A wooden propeller with a 30 mm thick beech hub, 58 mm wide, is clamped to an engine flange of 44 mm diameter by four M5 screws on a 29 mm circle, with 9 mm washers under their heads. Something must spread the screws' force over the rear face of the hub, round a 9.9 mm centring pin that stands right through it. The engine is a two-stroke flat twin whose torque, averaged over a turn, peaks at 7 N·m. Friction between hub and flange has to carry it, with the pulse of each firing; 40 are needed a year.

Both cylinders fire together, once a turn, and I reckon with five times the mean torque at that moment: 35 N·m. With a friction coefficient of 0.3, the screws must clamp with 35 / (0.3 × 0.0145) = 8,000 N in all. Four 9 mm washers alone would put that on 170 mm² of wood, or 47 MPa, and beech crushes across the grain at about 10 MPa. A full disc brings it down to about 6 MPa.

I turn the disc from 6061-T6 bar and drill it. Its diameter is 44 mm, the same as the flange, so the hub is squeezed between equal faces. It is 5 mm thick, to stay flat between the screws.

The centre hole is 10.2 mm and slides over the pin. Four 5.3 mm holes clear the screws. A 1 mm chamfer takes the sharp edge off the outer rim, and black paint protects the surface.

CAD program (FreeCAD, mm):

```python
"""Crush plate."""

import FreeCAD as App
import Part
from FreeCAD import Vector

PROP_PILOT = 10
PROP_CIRCLE = 29
PROP_BOLTS = 4
CRUSH_D, CRUSH_THICK = 44, 5

crush = Part.makeCylinder(CRUSH_D / 2, CRUSH_THICK)
top_rim = [e for e in crush.Edges if abs(e.CenterOfMass.z - CRUSH_THICK) < 1e-4]
crush = crush.makeChamfer(1, top_rim)

holes = [Part.makeCylinder(PROP_PILOT / 2 + 0.1, CRUSH_THICK + 2, Vector(0, 0, -1))]
for i in range(PROP_BOLTS):
    hole = Part.makeCylinder(5.3 / 2, CRUSH_THICK + 2, Vector(PROP_CIRCLE / 2, 0, -1))
    hole.rotate(Vector(0, 0, 0), Vector(0, 0, 1), 45 + i * 360 / PROP_BOLTS)
    holes.append(hole)

result = crush.cut(holes)
Part.show(result)
```
